Sliding base for eight fibre cassettes in a rack enclosure. Datum with the drawer shut: the enclosure's front edge, mid-width, underside; y runs back, z up.
- Slides: faces at x ±202.7, z 32; M4 screws from inside at y 34, 130, 219, 285. Travel 205 mm.
- Welded-in parts stand on the floor's top, z 3.7: a front panel (foot y 15.5 to 39.5, cheeks' outer faces x ±201.5) and cross plates at y 94 and 227, also ending at x ±201.5.
- The enclosure's floor is at z 1.2.
- Patch cords are strapped ahead of the panel, no further forward than y −86.
- Cassettes leave forward; their undersides pass y −64 at z 17.3.
- Loads when open: 50 N of cords; 250 N sideways at y 8 of the drawer, held by the last two screws a side.
- 24,000 a year.

Sideways load settles the rear end. It puts 250 × 211 / 66 = 800 N on the rearmost screws, 400 N a side. So the walls run on past the floor as channels: a 16 mm strip of floor below, and a 16 mm return above from y 145 back.

The drawer is 1.2 mm DC01, pierced and blanked in a die, with five brake bends. It is powder coated after its panel and cross plates are spot welded in. The side walls start at y 2, so that they lap the panel's cheeks for welding.

The floor carries on forward as a cable shelf, 370 wide and ending at y −65. Its lip stops at z 16, which leaves the cassettes 1.3 mm; cords must be moved aside before a lower one comes out. Twelve pairs of 11 x 2.5 slots take straps, and the shelf has two oblong openings, 140 x 30.

CAD program (FreeCAD, mm):

```python
"""Drawer."""

import FreeCAD as App
import Part
from FreeCAD import Vector

BOTH = (-1, 1)
WIDTH = 430
SIDE = WIDTH / 2
SHEET, BEND_R = 1.2, 1.2
NOTCH_W = 400
M4_CLEAR = 4.5
SLIDE_Z = 32
SLIDE_BACK = 292
RUNNER_SCREW_YS = (34, 130, 219, 285)
PANEL_T = 1.5
FLOOR_Z, DRAWER_X = 2.5, NOTCH_W / 2 + PANEL_T + SHEET
DRAWER_H, DRAWER_FRONT = 45, 19
LAP_FRONT, LAP_Z = 2, 9  # the walls lap the panel's cheeks
RETURN_W, RETURN_Y, RETURN_Z = 16, 145, 48  # the walls end as channels, which carry the slides' tails
APRON_W, APRON_Y = 396, 12
SHELF_W, SHELF_Y = 370, -65
LIP_Z, LIP_CORNER = 16, 2
OPENING, OPENING_X, OPENING_Y = (140, 30), 95, -27
TIE_SLOT, TIE_PITCH, TIE_COUNT, TIE_Y = (11, 2.5), (30, 5), 12, -50
BACK_Y = 227
FLOOR_END, FLOOR_END_R = BACK_Y - SHEET / 2 - BEND_R, 5

X, Y, Z = Vector(1, 0, 0), Vector(0, 1, 0), Vector(0, 0, 1)
FRONT, DOWN = Vector(0, -1, 0), Vector(0, 0, -1)


def block(xs, ys, zs):
    """A box between two x, two y and two z."""
    size = [b - a for a, b in (xs, ys, zs)]
    return Part.makeBox(*size, Vector(xs[0], ys[0], zs[0]))


def rounded(shape, radius, along, *sides):
    """Fillet the straight edges that run along an axis, on the given sides of the shape's middle."""
    middle = shape.BoundBox.Center
    edges = []
    for edge in shape.Edges:
        start, end = edge.Vertexes[0].Point, edge.Vertexes[-1].Point
        offset = (start + end) * 0.5 - middle
        if (end - start).cross(along).Length < 1e-6 and all(offset.dot(side) > 0 for side in sides):
            edges.append(edge)
    return shape.makeFillet(radius, edges)


def bent(outer, inner, along, *sides):
    """A bent sheet: the outer block less the inner one, both rounded at the bends."""
    return rounded(outer, BEND_R + SHEET, along, *sides).cut(rounded(inner, BEND_R, along, *sides))


def slot(length, width, x, y):
    """A cutter through the floor for a slot along X, centred on x and y."""
    r = width / 2
    left, right = x - length / 2 + r, x + length / 2 - r
    a, b = Vector(left, y - r, FLOOR_Z), Vector(right, y - r, FLOOR_Z)
    c, d = Vector(right, y + r, FLOOR_Z), Vector(left, y + r, FLOOR_Z)
    outline = [
        Part.LineSegment(a, b),
        Part.Arc(b, Vector(right + r, y, FLOOR_Z), c),
        Part.LineSegment(c, d),
        Part.Arc(d, Vector(left - r, y, FLOOR_Z), a),
    ]
    return Part.Face(Part.Wire([curve.toShape() for curve in outline])).extrude(Vector(0, 0, SHEET))


inner_x, floor_top = DRAWER_X - SHEET, FLOOR_Z + SHEET
drawer = bent(
    block((-DRAWER_X, DRAWER_X), (DRAWER_FRONT, SLIDE_BACK), (FLOOR_Z, DRAWER_H)),
    block((-inner_x, inner_x), (DRAWER_FRONT, SLIDE_BACK), (floor_top, DRAWER_H)),
    Y, DOWN,
)

# Cable shelf
apron = block((-APRON_W / 2, APRON_W / 2), (APRON_Y, DRAWER_FRONT), (FLOOR_Z, floor_top))
shelf_xs = (-SHELF_W / 2, SHELF_W / 2)
shelf = bent(
    block(shelf_xs, (SHELF_Y, APRON_Y), (FLOOR_Z, LIP_Z)),
    block(shelf_xs, (SHELF_Y + SHEET, APRON_Y), (floor_top, LIP_Z)),
    X, FRONT, DOWN,
)
shelf = rounded(shelf, LIP_CORNER, Y, Z)
drawer = drawer.fuse(apron).fuse(shelf)

openings = [slot(*OPENING, s * OPENING_X, OPENING_Y) for s in BOTH]
tie_slots = [
    slot(*TIE_SLOT, (i - (TIE_COUNT - 1) / 2) * TIE_PITCH[0], TIE_Y + s * TIE_PITCH[1] / 2)
    for i in range(TIE_COUNT)
    for s in BOTH
]
floor_end = rounded(
    block((RETURN_W - DRAWER_X, DRAWER_X - RETURN_W), (FLOOR_END, SLIDE_BACK), (FLOOR_Z, floor_top)),
    FLOOR_END_R, Z, FRONT,
)
drawer = drawer.cut(openings + tie_slots + [floor_end])

# Side walls: laps for the front panel, returns, holes for the runners
lap = block((inner_x, DRAWER_X), (LAP_FRONT, DRAWER_FRONT), (LAP_Z, DRAWER_H))
channel = bent(
    block((DRAWER_X - RETURN_W, DRAWER_X), (RETURN_Y, SLIDE_BACK), (DRAWER_H, RETURN_Z)),
    block((DRAWER_X - RETURN_W, inner_x), (RETURN_Y, SLIDE_BACK), (DRAWER_H, RETURN_Z - SHEET)),
    Y, X, Z,
)
for part in (lap, channel):
    drawer = drawer.fuse(part).fuse(part.mirror(Vector(0, 0, 0), X))

runner_holes = [
    Part.makeCylinder(M4_CLEAR / 2, 2 * SIDE, Vector(-SIDE, y, SLIDE_Z), X) for y in RUNNER_SCREW_YS
]
result = drawer.cut(runner_holes).removeSplitter()
Part.show(result)
```
